Under a quadcopter's frame a strap pulls the battery upward. A pad between them has to stop the battery from sliding and keep it off the wiring. Measure from the centre of the frame's flat underside, in mm.
- The battery is 18 wide in x and reaches from y = −21 to 39. Its top is flat, with edges rounded to a 1.5 radius.
- Eight leads, 1.6 thick, hang as low as 3.75 below the frame where they cross the flat of the battery's top. They rise into it at (±6.7, ±4.0) and (±4.0, ±6.7), and run outward by way of (±12.2, ±7.6) and (±7.6, ±12.2). Between each pair runs a thinner lead, closer to the frame.
- Screw heads, 4.5 across and flush, lie at (±10, ±10) and must stay accessible.
- The craft flies outdoors and may reach 60 °C in a parked car.
- One per craft, 300 a year.

The leads set both thickness and outline. At 4 mm the pad holds the battery 0.25 mm clear of the lowest lead; a hard landing can squeeze that out for a moment. A plain rectangle would lie on the leads, so the pad is a cross: a bar 17.6 × 5.6 mm across the middle, and a 5.6 mm neck fore and aft that widens to 17.6 mm at y = ±17, as the leads spread apart. That gives about 350 mm² of grip on the battery's flat and supports the battery over 34 mm of its length, so it doesn't rock. The screw heads stay uncovered.

EPDM grips well and stands sun, weather and 60 °C. The shape is flat, so one cut with a steel-rule die from 4 mm strip makes it, and the die is cheap enough for 300 a year. Corners have a 1 mm radius, which the bent rule can follow. The pad is bonded to the frame and stays there when the battery is changed.

CAD program (CadQuery, mm):

```python
"""Grip pad. The face at z = 0 lies on the battery; the face at z = 4 is bonded to the frame's underside."""

import cadquery as cq

GRIP_T, GRIP_R = 4, 1
GRIP_QUARTER = [(8.8, 2.8), (2.8, 2.8), (2.8, 7.5), (8.8, 17)]  # one quarter of a cross that fills the room between the leads
GRIP_HALF = GRIP_QUARTER + [(-x, y) for x, y in GRIP_QUARTER[::-1]]
GRIP_CORNERS = GRIP_HALF + [(-x, -y) for x, y in GRIP_HALF]

pad = (
    cq.Workplane("XY")
    .polyline(GRIP_CORNERS)
    .close()
    .extrude(GRIP_T)
    .edges("|Z")
    .fillet(GRIP_R)
)

result = pad
```
